A round underwater actuator sits in a vehicle's clamp, and this piece keeps it from turning there. Radii run from the actuator's axis.
- Actuator: 38 mm radius, flat rear face. Two M2 threads, 8 mm apart, lie on a 71 mm circle, square to the tab's middle line. M2 x 6 screws should enter by 3 mm.
- Clamp: a slot 15.2 mm wide, open from radius 38 to 45, 6 mm deep rearwards from the actuator's rear face.
- A cable entry fills the rear face out to radius 16.5.
- Load: 4.5 N m of reaction torque, either way, about 110 N at radius 41.
- Sea water, knocks on deck, frequent fitting and removal; it should not scar the clamp, and must be replaceable.
- 150 a year.

The tab is the part that should suffer when a crew forces the actuator into its clamp, so it is acetal: softer than the clamp, proof against sea water, and changed with two screws. A flat plate with rounded corners is quickly milled from sheet, and 150 a year doesn't call for a mould.

It is 15 mm wide, 0.2 less than the slot, and reaches radius 44, 1 mm short of the slot's end. Corners of 2.5 mm lead it in. About 4 mm of straight flank beyond the actuator's rim, 4 mm thick, carries the 110 N at 7 MPa.

The inner end starts at radius 30, well clear of the cable entry. Counterbores 1 mm deep let the 6 mm screws enter by 3 mm and leave 3 mm of plastic under the heads. The heads then stand 5 mm off the actuator, inside the slot's 6.

The part in CadQuery (millimetres):

```python
"""Index tab."""

import math
import cadquery as cq

CLEAR = {2: 2.4, 2.5: 2.9, 3: 3.4, 4: 4.5}  # ISO 273 medium
RING_COUNTERBORE = 5
FLANGE_SCREW_CIRCLE, FLANGE_SCREW_D = 71, 2
TAB_W = 15
TAB_T = 4
TAB_R = 44
TAB_CORNER = 2.5
TAB_ROOT, TAB_SCREW_Y, TAB_SINK = 30, 4, 1
TAB_SCREWS = [(math.sqrt((FLANGE_SCREW_CIRCLE / 2) ** 2 - TAB_SCREW_Y**2), side * TAB_SCREW_Y) for side in (-1, 1)]


def tab_outline():
    corner_x = math.sqrt(TAB_R**2 - (TAB_W / 2) ** 2)
    return (
        cq.Workplane("XY")
        .moveTo(TAB_ROOT, -TAB_W / 2)
        .lineTo(corner_x, -TAB_W / 2)
        .threePointArc((TAB_R, 0), (corner_x, TAB_W / 2))
        .lineTo(TAB_ROOT, TAB_W / 2)
        .close()
    )


# It keys the actuator into a slot of the vehicle's clamp
tab = (
    tab_outline()
    .extrude(TAB_T)
    .edges("|Z")
    .fillet(TAB_CORNER)
    .faces(">Z")
    .workplane(origin=(0, 0, TAB_T))
    .pushPoints(TAB_SCREWS)
    .cboreHole(CLEAR[FLANGE_SCREW_D], RING_COUNTERBORE, TAB_SINK)
)

result = tab
```
